- Closes the rear of a servo motor over its encoder, and carries the cable connector.
- Datum: rear face of the motor's end shield, and the shaft axis.
- Shield: 89.4 mm square with cut-out corners. Its 79 mm pilot stands 3.3 mm high.
- M4 threads lie in front of it on a 94 mm circle, at 30°, 150°, 210° and 330°.
- A flat gasket, 1 mm thick, must work at 0.8 mm. The cover also needs bare metal contact with the shield for earth.
- Connector: 28 mm square base on a flat 44.7 mm above the axis, centred 21.5 mm behind the datum, with a 20 mm spigot. Four M3 x 10 screws at ±11 mm both ways, through 4.4 mm of base.
- Inside: encoder 36 mm across, ending at 36.8 mm; leads round it, out to radius 34 mm up to 32 mm back, narrowing to 27 mm at 38 mm back.
- Dust-tight. Depth available: 61 mm. 10,000 a year.

A thin shell with ribs, a port and a sloping outside is die-casting work, and the volume carries the die. A380 needs milling only at the joint, the pilot seat, and the connector's face and port.

Four pads under the M4 screws stand 0.8 mm proud of the gasket's land. They rest on the shield, so the screws can't crush the gasket beyond 0.8 mm, and bare pads carry the earth.

The round core narrows toward the rear and still clears the leads. Side arms leave the screw heads open from behind. The end wall is 2.5 mm thick and stands 2.2 mm behind the encoder, so the cover ends at 41.5 mm.

The connector's screws reach 5.6 mm into the cover, but the top wall is only about 4.5 mm. Two ribs under it, reaching 9 mm below the face, let the holes end blind, so no dust gets in along the threads.

The model, in CadQuery:

```python
"""Rear cover. z runs along the shaft to the rear, from the gasket's land, 0.8 mm behind the shield's rear face; y points to the connector."""

import math
import cadquery as cq

FRAME = 89.4
HALF = FRAME / 2
BODY_END = 210
STOCK = 0.5  # left on cast faces that are machined
LEAD_IN, HOLE_LEAD_IN = 0.5, 0.3
SCREW_R = 47
COVER_SCREWS = (30, 150, 210, 330)
CLEAR = {2.5: 2.9, 3: 3.4, 4: 4.5}
PITCH = {2.5: 0.45, 3: 0.5, 4: 0.7, 5: 0.8}
HOUSING_END = 164
CHANNEL, CHANNEL_R, EDGE_R = 28.3, 7, 1.5
SHIELD_T = 4.5
COVER_PILOT_D = 79
GASKET_GAP = 0.8
COVER_AT = HOUSING_END + SHIELD_T + GASKET_GAP
COVER_L = BODY_END - COVER_AT
COVER_FLANGE_T, COVER_EDGE_R = 4.5, 1.8
COVER_WALL, COVER_TOP_WALL, COVER_SEAT_L = 2.5, 4.5, 3
COVER_PAD = (37.2, 20)  # inner corner of the pads under the screws, which stand on the shield and set the gasket's squeeze
COVER_FOOT = -GASKET_GAP - STOCK
COVER_FRONT, COVER_REAR = (42.2, 27.2, 18.8, 44.3), (36.3, 21.5, 13.5, 42.2)
COVER_MOUTH = (39.1, 25.4, 16.4, 42)
SWIVEL_AT = 190
PORT_D, PORT_SCREW = 20, 11
PORT_RIB_W, PORT_RIB_H, PORT_RIB_FROM, PORT_TAP = 7, 9, 5, (6.5, 7.5)  # the screws' holes end blind in two ribs


def tan(angle):
    return math.tan(math.radians(angle))


def polar(radius, angle):
    return radius * math.cos(math.radians(angle)), radius * math.sin(math.radians(angle))


def turned(*corners):
    """A half section through (radius, z), revolved about z."""
    return cq.Workplane("XZ").polyline(corners).close().revolve(360, (0, 0, 0), (0, 1, 0))


def tapped_hole(thread, tapped, depth):
    """A blind hole from z = 0 down, with lead-in and drill point, tapped at its mouth."""
    r, wide = (thread - PITCH[thread]) / 2, thread / 2
    return turned((0, 0), (wide + HOLE_LEAD_IN, 0), (wide, -HOLE_LEAD_IN), (wide, -tapped),
                  (r, -tapped), (r, -depth), (0, -depth - r / tan(70)))


def frame_section(reach, upright, side, top, z):
    """A square with a channel in each corner, which leaves room for the mounting screws."""
    middle = (side + reach) / 2
    spread = lambda v: max(abs(v.Center().x), abs(v.Center().y))
    return (
        cq.Sketch()
        .push([(0, (top - reach) / 2)])
        .rect(2 * upright, top + reach)
        .reset()
        .rect(2 * reach, 2 * side)
        .clean()
        .vertices()
        .filter(lambda v: spread(v) > middle)
        .fillet(EDGE_R)
        .reset()
        .vertices()
        .filter(lambda v: spread(v) < middle)
        .fillet(CHANNEL_R)
        .reset()
        .moved(cq.Location((0, 0, z)))
    )


def cover_section(size, top, z, convex, concave):
    """A round core with four arms: the upper one carries the connector, the side ones leave room for the screws."""
    radius, upright, side, reach = size
    return (
        cq.Sketch()
        .circle(radius)
        .push([(0, (top - reach) / 2)])
        .rect(2 * upright, top + reach)
        .reset()
        .rect(2 * reach, 2 * side)
        .clean()
        .vertices()
        .filter(lambda v: v.Center().Length > radius + 0.1)
        .fillet(convex)
        .reset()
        .vertices()
        .filter(lambda v: abs(v.Center().Length - radius) < 1e-4)
        .fillet(concave)
        .reset()
        .moved(cq.Location((0, 0, z)))
    )


def cover_body(front, rear, edge):
    return (
        cq.Workplane("XY")
        .placeSketch(cover_section(*front), cover_section(*rear))
        .loft(ruled=True)
        .faces(">Z")
        .edges()
        .fillet(edge)
    )


PORT_Z = SWIVEL_AT - COVER_AT
PORT_SCREWS = [(x * PORT_SCREW, z * PORT_SCREW) for x in (-1, 1) for z in (-1, 1)]


def cover_room():
    ceiling, rear = HALF - COVER_TOP_WALL, tuple(size - COVER_WALL + 0.3 for size in COVER_REAR)
    ribs = (
        cq.Workplane("XY", origin=(0, 0, PORT_RIB_FROM))
        .pushPoints([(-PORT_SCREW, HALF), (PORT_SCREW, HALF)])
        .sketch()
        .rect(PORT_RIB_W, 2 * PORT_RIB_H)
        .vertices()
        .fillet(2.5)
        .finalize()
        .extrude(COVER_L, taper=-1)
    )
    return cover_body((COVER_MOUTH, ceiling + 0.4, COVER_FOOT, 1.5, 5),
                      (rear, ceiling - 0.4, COVER_L - COVER_WALL, 1.5, 5), 1).cut(ribs)


def port_core():
    """The cored hole under the connector."""
    r = PORT_D / 2 - 1
    return cq.Workplane(obj=cq.Solid.makeCone(r, r + 40 * tan(3), 40, cq.Vector(0, HALF - PORT_RIB_H - 1, PORT_Z), cq.Vector(0, 1, 0)))


def cover_casting():
    top, crown = HALF + 0.3, HALF + 0.9  # the connector's face is cast with draft and milled flat
    body = cover_body((COVER_FRONT, crown, COVER_FLANGE_T, EDGE_R, 4.2), (COVER_REAR, top, COVER_L, 2, 4.2), COVER_EDGE_R)
    flange = (
        cq.Workplane("XY")
        .placeSketch(
            frame_section(HALF, CHANNEL, CHANNEL, crown + 0.4, COVER_FOOT),
            frame_section(HALF - 0.2, COVER_FRONT[1] + 0.3, CHANNEL - 0.2, crown + 0.2, COVER_FLANGE_T),
        )
        .loft(ruled=True)
    )
    return body.union(flange).cut(cover_room()).cut(port_core())


# what milling the foot and the connector's face leaves
milled = cq.Workplane("XY", origin=(0, HALF - FRAME, -GASKET_GAP)).box(2 * FRAME, 2 * FRAME, 2 * COVER_L, centered=(True, True, False))

# the gasket's land, between the pads
foot = cq.Workplane("XY", origin=(0, 0, -GASKET_GAP))
land = foot.box(2 * COVER_PAD[0], 2 * FRAME, GASKET_GAP, centered=(True, True, False)).union(
    cq.Workplane("XY", origin=(0, 0, -GASKET_GAP)).box(2 * FRAME, 2 * COVER_PAD[1], GASKET_GAP, centered=(True, True, False))
)

seat = COVER_PILOT_D / 2
cover = (
    cover_casting()
    .intersect(milled)
    .cut(land)
    .cut(turned((0, 0), (seat + LEAD_IN, 0), (seat, LEAD_IN), (seat, COVER_SEAT_L), (0, COVER_SEAT_L)))
    .copyWorkplane(cq.Workplane("XY", origin=(0, 0, COVER_FLANGE_T)))
    .pushPoints([polar(SCREW_R, angle) for angle in COVER_SCREWS])
    .hole(CLEAR[4], COVER_FLANGE_T + GASKET_GAP)
)

port = cq.Workplane("ZX", origin=(0, HALF, PORT_Z))
screw_hole = tapped_hole(3, *PORT_TAP).val()
cover = (
    cover.copyWorkplane(port)
    .pushPoints([(0, 0)])
    .cskHole(PORT_D, PORT_D + 2 * LEAD_IN, 90, PORT_RIB_H + 1)
    .cut(port.pushPoints(PORT_SCREWS).eachpoint(lambda loc: screw_hole.moved(loc), True))
)

result = cover
```
